- Non-return flap over the air inlet inside a robot vacuum's dust bin: open while the fan runs, shut when the bin is carried.
- Datum: a line through three pegs, 2.2 across and 1.5 tall, 22 apart, on the same level ledge as the opening.
- The opening runs from 4.7 to 18.3 ahead of that line and is 59.6 wide, centred on the middle peg.
- The bin's front wall stands 19.1 ahead of the line.
- At the opening's sides and rear the ledge is a rim 1.8 wide; a tongue 4.6 wide runs from it to each peg and ends 2.3 behind the line.
- Air: about 7 l/s from below, 8 m/s in the opening. No spring or motor may help.
- Fine dust, hair, grit; thousands of openings.
- Yearly need 100,000.

The shut flap feels the fan's whole suction, but the free stream holds it up with only 0.5 x 1.2 x 8² = 38 Pa. Whatever more it needs is lost to cleaning, so it must be thin and bend by itself. Natural rubber sheet, 0.5 thick, weighs about 5 Pa. As a strip 14 long with a modulus near 2 MPa it bends by about 0.7 rad, or 40 degrees. Its free edge then stands only about 3 from the bin's front wall, so the air backs up and lifts it further. Sheet of 1 mm would be eight times as stiff and take 8 x 33 + 10 = 274 Pa for the same 40 degrees.

A flat shape from sheet is a die-cut part. It measures 21.9 by 62.4, with rounded corners that don't catch. Three 2.4 holes drop over the pegs and place it for gluing to the tongues and the rear rim, which makes the hinge. The side rims stay free of glue.

It overlaps the opening by 1.4 at each side, but only 0.4 at the free edge, because the bin's wall is close and the edge needs 0.4 of air to swing. That edge is the weak part of the seal. It holds back dust and fluff, not air.

CAD program (CadQuery, mm):

```python
"""Bin flap. Thin rubber that the air stream lifts.

The line through the pegs is x = -16.5, ahead is -x, and z = 0 is the ledge.
MOUTH_X and MOUTH_HALF give the opening at its foot; at the ledge it is 0.2 smaller on every side.
"""

import cadquery as cq

MOUTH_X = (-35, -21)
MOUTH_HALF = 30
FLAP_PEGS, FLAP_T = [(-16.5, y) for y in (-22, 0, 22)], 0.5

x0, x1 = MOUTH_X[0] - 0.2, FLAP_PEGS[0][0] + 3.2

holes = cq.Workplane("XY").pushPoints(FLAP_PEGS).circle(2.4 / 2).extrude(FLAP_T)

flap = (
    cq.Workplane("XY")
    .moveTo((x0 + x1) / 2, 0)
    .rect(x1 - x0, 2 * (MOUTH_HALF + 1.2))
    .extrude(FLAP_T)
    .edges("|Z")
    .fillet(3)
    .cut(holes)
)

result = flap
```
